The four narrow sides of a chiller's plate evaporator need insulating against 30 °C room air while the metal runs as cold as about -20 °C. The evaporator measures 74 × 156 mm with 17 mm corner radii and is 55 mm thick; separate pads will cover its two large faces and the edges of this part. It is fitted at a rate of 1,500 a year, after the pipes have been brazed to the front and a bracket bolted to the back, with 11 mm free underneath and 15 mm at the sides.

With pipes on one face and a bracket on the other, a closed sleeve could not be slipped on. I use a flat strip of closed-cell foam, cut on a steel-rule die and glued round the four corners.

- It is 55 mm wide, flush with both faces, so the pads can close over its edges.
- It goes 431 mm round the metal, and its ends meet halfway along a long side. On the flat, bending does not pull the seam open as it would at a corner.
- At 6 mm thick it bends round the 17 mm radii and leaves 5 mm free underneath.

With foam at 0.035 W/mK and still air at 8 W/m²K, the strip lets in 0.0237 m² × 50 K / 0.296 = 4 W. Its surface sits near 30 - 50 × 0.125 / 0.296 = 9 °C, so it will sweat when the room's dew point is higher. I accept that for a thin wrap.

The part in build123d (millimetres):

```python
"""Evaporator wrap."""

from build123d import *

CUT = Mode.SUBTRACT
EVAPORATOR_SIZE = (74, 156, 55)
EVAPORATOR_R = 17
FOAM = 6


def block(xs, ys, zs, mode=Mode.ADD):
    with Locations([tuple(sum(span) / 2 for span in (xs, ys, zs))]):
        Box(*(abs(b - a) for a, b in (xs, ys, zs)), mode=mode)


def slab(w, h, r, z, height, taper=0, mode=Mode.ADD):
    with BuildSketch(Plane.XY.offset(z)) as outline:
        RectangleRounded(w, h, r)
    extrude(outline.sketch, height, taper=taper, mode=mode)


def wrap(w, d, r, height):
    """A foam sheet laid round a body, with its seam at one side."""
    with BuildPart() as jacket:
        slab(w + 2 * FOAM, d + 2 * FOAM, r + FOAM, 0, height)
        slab(w, d, r, 0, height, mode=CUT)
        block((-w, 0), (-0.25, 0.25), (0, height), CUT)
    return jacket.part


result = wrap(*EVAPORATOR_SIZE[:2], EVAPORATOR_R, EVAPORATOR_SIZE[2])
```
